A drone's camera mount hangs from a fixed plate on four rubber balls. If a ball pulls out, something must still catch the mount and its 2.6 kg payload. Two such catches are fitted, and either one must hold alone.

Measured down from the fixed plate's underside:
- Fixed plate: 1.5 mm thick, with a 3.4 mm hole for an M3 x 6 screw from above.
- Hanging plate: from 2 to 3.5 mm down, with a 9 mm hole on the same axis. The catch is put in from below.
- In normal flight the hanging plate moves 1 mm sideways and 4 mm down, and must touch nothing.
- Catching load: 77 N, which is the payload at 3 g.
- Free space round the axis below the hanging plate: 12 mm radius.

The year's need is 300.

The catch is a headed pin that hangs in the 9 mm hole without touching it. I turn it from 6061-T6 bar, tap it and part it off.

The shank is 6 mm, which leaves 1.5 mm all round for sideways movement. It is 8 mm long, so the head waits 4.5 mm below the hanging plate, beyond its normal travel. The head is 13 mm across and 1.5 mm thick. It overlaps the hole by 2 mm all round when centred, and by 0.5 mm on the far side when the shank lies against the hole's edge.

The M3 thread is 5.5 mm deep, and the screw engages 4.5 mm of it after passing the fixed plate. Round the thread 21 mm² of metal is left, so 77 N gives under 4 MPa there in a straight pull, and under 30 MPa if it hangs on the head's edge. The head itself then bends harder: 77 N at 3.5 mm from the shank, on a root taken as 6 mm wide and 1.5 mm thick, gives 120 MPa, half of the 240 MPa at which 6061-T6 yields. The thread sets the shank's size, not the load.

The part in FreeCAD (millimetres):

```python
"""Safety pin. Hangs clear in the hanging plate's hole, and catches the payload if a ball pulls out"""

import FreeCAD as App
import Part
from FreeCAD import Vector

PITCH = {2: 0.4, 2.5: 0.45, 3: 0.5, 4: 0.7}
SAFETY_D = 6
SAFETY_HEAD = (13, 1.5)
SAFETY_L = 8
SAFETY_THREAD = 5.5


def rod(d, span):
    return Part.makeCylinder(d / 2, abs(span[1] - span[0]), Vector(0, 0, min(span)))


def blind_thread(d, span):
    """A thread from its mouth, span[0]; the core hole runs on for three pitches."""
    thread = rod(d, span)
    core = rod(d - PITCH[d], (span[1], span[1] - 3 * PITCH[d]))
    return thread.fuse(core)


head = rod(SAFETY_HEAD[0], (-SAFETY_L - SAFETY_HEAD[1], -SAFETY_L))
shank = rod(SAFETY_D, (-SAFETY_L, 0))
pin = head.fuse(shank).removeSplitter()
pin = pin.cut(blind_thread(3, (0, -SAFETY_THREAD))).removeSplitter()

result = pin
Part.show(result)
```
